Between a robot's wrist head and its tool flange sits a small strain wave reducer, and this part houses it. Along the tool axis from the wrist centre, the head's face is at 32, with a Ø40 × 1.5 spigot and four M4 threads in a 44 × 36 mm rectangle. The reducer's fixed ring, Ø40 × 5 with six M2.5 screws on a 35 circle, seats at 41.5 facing the head. Its Ø28 cup reaches 58.7, and a Ø30 hub turns from there to 62. A front plate begins at 58; in its Ø41 bore lies a crossed roller bearing, whose outer ring must be held from behind at 62. The head swings between cheeks 60 mm apart, across the 36 mm side. At the ends of its swing, padded pins strike the other two sides, 29 mm off the axis, with about 1 J. Peak torque is 11 N m, and 200 are built a year.

Reducer and output bearing have to share one axis, so the reducer's bore and the spigot that centres the bearing's plate belong on one solid piece. At 200 a year a block of 6061 bar, 58 × 56 × 26 mm plus a short spigot, is milled without any tooling of its own.

The 58 mm width puts the struck sides 29 mm off the axis. The 56 mm height leaves 2 mm to each cheek.

From the back, a Ø40 bore, 9.5 deep, takes first the head's spigot and then the reducer's ring, so one bore centres both. Six M2.5 threads lie in its shoulder. A Ø30 bore clears the turning cup by about 1 mm and widens to Ø36 round the hub.

In front, a Ø41 spigot stands 4 mm out. It centres the front plate and presses on the bearing's outer ring. Four 4.5 mm holes let long screws clamp plate, block and head together. The block is anodised.

CAD program (CadQuery, mm):

```python
"""Front block."""

import cadquery as cq

PITCH = {2: 0.4, 2.5: 0.45, 3: 0.5, 4: 0.7, 5: 0.8, 6: 1, 8: 1.25, 10: 1.5}
CLEAR = {2: 2.4, 2.5: 2.9, 3: 3.4, 4: 4.5, 5: 5.5, 6: 6.6, 8: 9, 10: 11}
SLIP = 0.02  # off the diameter of a spigot that centres

FLANGE_CUP_OD, FLANGE_CUP_PCD, FLANGE_CUP_COUNT, FLANGE_CUP_SCREW = 40, 35, 6, 2.5
FLANGE_BEARING_OD = 41  # crossed rollers
HEAD_FRONT = 32
NOSE_BOLTS = (44, 36)
BLOCK_END, BLOCK_SQUARE, BLOCK_CHAMFER = 58, (58, 56), 2
FLANGE_CUP_X, FLANGE_CUP_ROOM_D, BLOCK_SPIGOT_BORE = 41.5, 30, 36
FLANGE_BEARING_X = 62


def cylinder(diameter, z0, z1):
    return cq.Workplane("XY", origin=(0, 0, z0)).circle(diameter / 2).extrude(z1 - z0)


def cup_holes(diameter, depth):
    return (
        cq.Workplane("XY", origin=(0, 0, FLANGE_CUP_X))
        .polarArray(FLANGE_CUP_PCD / 2, 0, 360, FLANGE_CUP_COUNT)
        .circle(diameter / 2)
        .extrude(depth)
    )


block = (
    cq.Workplane("XY", origin=(0, 0, HEAD_FRONT))
    .rect(*BLOCK_SQUARE)
    .extrude(BLOCK_END - HEAD_FRONT)
    .edges("|Z")
    .chamfer(BLOCK_CHAMFER)
)

# clamps the crossed roller bearing's outer ring
spigot = cylinder(FLANGE_BEARING_OD - SLIP, BLOCK_END, FLANGE_BEARING_X).edges(">Z").chamfer(0.3)
block = block.union(spigot)

block = (
    block.cut(cylinder(FLANGE_CUP_OD, HEAD_FRONT, FLANGE_CUP_X))
    .faces("<Z")
    .edges("%CIRCLE")
    .chamfer(0.5)
    .cut(cylinder(FLANGE_CUP_ROOM_D, HEAD_FRONT, FLANGE_BEARING_X))
    .cut(cylinder(BLOCK_SPIGOT_BORE, BLOCK_END - 1, FLANGE_BEARING_X))
)

# A blind thread at its major diameter, with two pitches of tap drill below it.
pitch = PITCH[FLANGE_CUP_SCREW]
block = block.cut(cup_holes(FLANGE_CUP_SCREW, 6)).cut(
    cup_holes(FLANGE_CUP_SCREW - pitch, 6 + 2 * pitch)
)

nose_bolts = (
    cq.Workplane("XY", origin=(0, 0, HEAD_FRONT))
    .rarray(*NOSE_BOLTS, 2, 2)
    .circle(CLEAR[4] / 2)
    .extrude(BLOCK_END - HEAD_FRONT)
)

result = block.cut(nose_bolts)
```
